A delivery robot's drive wheel and front castor share one rocking beam, and this is that beam. Datum is the wheel's axle centre; distances run forward and up.

- Axle: 17 mm, with horizontal flats 14 apart, clamped from below by a plate on four M6 screws, 16 x 34 mm pattern.
- Pivot: 88 forward, 42.5 up, a 12 mm pin in two flanged bushes (14 outside, 12 long, flange 1 mm), between cheeks 34.4 mm apart.
- Castor arm: bolts on from below at 12.5 up, four M6 in the same pattern, centred 138 forward.
- Spring plunger, 16 mm foot: presses down with up to 152 N, 150 forward, on a face 54.5 up.
- Rubber buffers, 20 mm across, 47 behind the axle: faces 1.5 below and 76.5 above it. They must end the travel near 6.5 degrees of wheel droop and 9 of bump.

The castor may push up with 736 N, up to 117 mm ahead of the pivot. Needed: 3,000 a year.

One beam must hold a bearing bore, an axle seat and two bolted faces true to each other, so I mill it from a single block of 6061-T6, 32 mm wide and 224 long. With the bush flanges that leaves 0.4 mm of play between the cheeks.

The profile steps to suit its neighbours. The nose is 42 mm deep, the axle's boss 61, and the tail 40. The tail's faces stand 16 mm over the lower buffer and 22 under the upper one; at 135 mm from the pivot those gaps close at about 6.5 and 9 degrees.

The axle lies in a slot 17.2 wide and 13.5 deep. Its lower flat stands 0.5 mm proud, so the clamp plate squeezes the axle and not the boss.

At the pivot, 736 N x 0.117 m = 86 N m gives about 16 MPa round the 14 mm H7 bore. Strength is no issue; the depth gives room for M6 threads 17 mm deep.

The model, in build123d:

```python
"""Wheel carrier. The rocker: the castor arm lies under its nose, the motor's axle in its boss, and its tail between two buffers. The origin lies on the floor, 82.5 under the axle's centre; the front is at -y."""

import math
from build123d import *

PITCH = {3: 0.5, 4: 0.7, 5: 0.8, 6: 1, 8: 1.25, 10: 1.5}
TAP_DRILL = {3: 2.5, 4: 3.3, 5: 4.2, 6: 5, 8: 6.8}
SIDES = (1, -1)  # left, right
ENDS = (-1, 1)  # front, rear
CASTOR_H = 87
TYRE_D = 165
AXLE_Z = TYRE_D / 2
AXLE_D = 17
AXLE_FLATS = 14
PIVOT_Y, PIVOT_Z = -88, 125
BUSH_D = 14
CARRIER_W = 32
CARRIER_NOSE = -165
CARRIER_TAIL = 59
CARRIER_TOP = 137
CARRIER_SLOT = (AXLE_D + 0.2, AXLE_FLATS - 0.5)  # the flat stands 0.5 proud, so the clamp squeezes it
CARRIER_Z, TAIL_Z = AXLE_Z + AXLE_FLATS / 2 - CARRIER_SLOT[1], 97  # undersides of the axle's boss and of the tail
STEP_R = 2
CLAMP_BOLTS, CLAMP_L, CLAMP_T, CLAMP_THREAD = (16, 34), 52, 8, 17  # 8 N m on the arm's screws, 4 on the axle clamp's
ARM_Y = -138
ARM_Z = CASTOR_H + CLAMP_T
LEAD_IN = 0.5


def grid(width, length, x=0, y=0):
    """The four corners of a bolt pattern, the front pair first."""
    return [(x + s * width / 2, y + e * length / 2) for e in ENDS for s in SIDES]


def turned(*points):
    """A solid of revolution about z through these (radius, z)."""
    with BuildPart() as solid:
        with BuildSketch(Plane.XZ):
            Polygon(*points, align=None)
        revolve(axis=Axis.Z)
    return solid.part


def blind_thread(d, depth):
    """A tapped hole down from z = 0, with the drilled run-out and the drill's point under it."""
    r, drilled = TAP_DRILL[d] / 2, depth + 3 * PITCH[d]
    return turned((0, 0), (d / 2, 0), (d / 2, -depth), (r, -depth), (r, -drilled), (0, -drilled - r * math.tan(math.radians(20))))


r, half, boss = BUSH_D / 2, CARRIER_W / 2, CLAMP_L / 2
seat = turned((0, -half), (r + LEAD_IN, -half), (r, LEAD_IN - half), (r, half - LEAD_IN), (r + LEAD_IN, half), (0, half))  # H7, for the bushes
with BuildPart() as carrier:
    with BuildSketch(Plane.YZ) as side:
        Polygon((CARRIER_NOSE, ARM_Z), (-boss, ARM_Z), (-boss, CARRIER_Z), (boss, CARRIER_Z), (boss, TAIL_Z), (CARRIER_TAIL, TAIL_Z), (CARRIER_TAIL, CARRIER_TOP), (CARRIER_NOSE, CARRIER_TOP), align=None)
        fillet([v for v in side.vertices() if abs(v.X) < boss + 1 and v.Y > AXLE_Z], STEP_R)
        with Locations((0, CARRIER_Z)):
            Rectangle(*CARRIER_SLOT, align=(Align.CENTER, Align.MIN), mode=Mode.SUBTRACT)
        chamfer(side.vertices().group_by(Axis.Y)[0].sort_by(Axis.X)[1:3], LEAD_IN)
    extrude(amount=half, both=True)
    with Locations(Location((0, PIVOT_Y, PIVOT_Z), (0, 90, 0))):
        add(seat, mode=Mode.SUBTRACT)
    with Locations(*[Location((*p, z), (180, 0, 0)) for y, z in ((0, CARRIER_Z), (ARM_Y, ARM_Z)) for p in grid(*CLAMP_BOLTS, y=y)]):
        add(blind_thread(6, CLAMP_THREAD), mode=Mode.SUBTRACT)

result = carrier.part
```
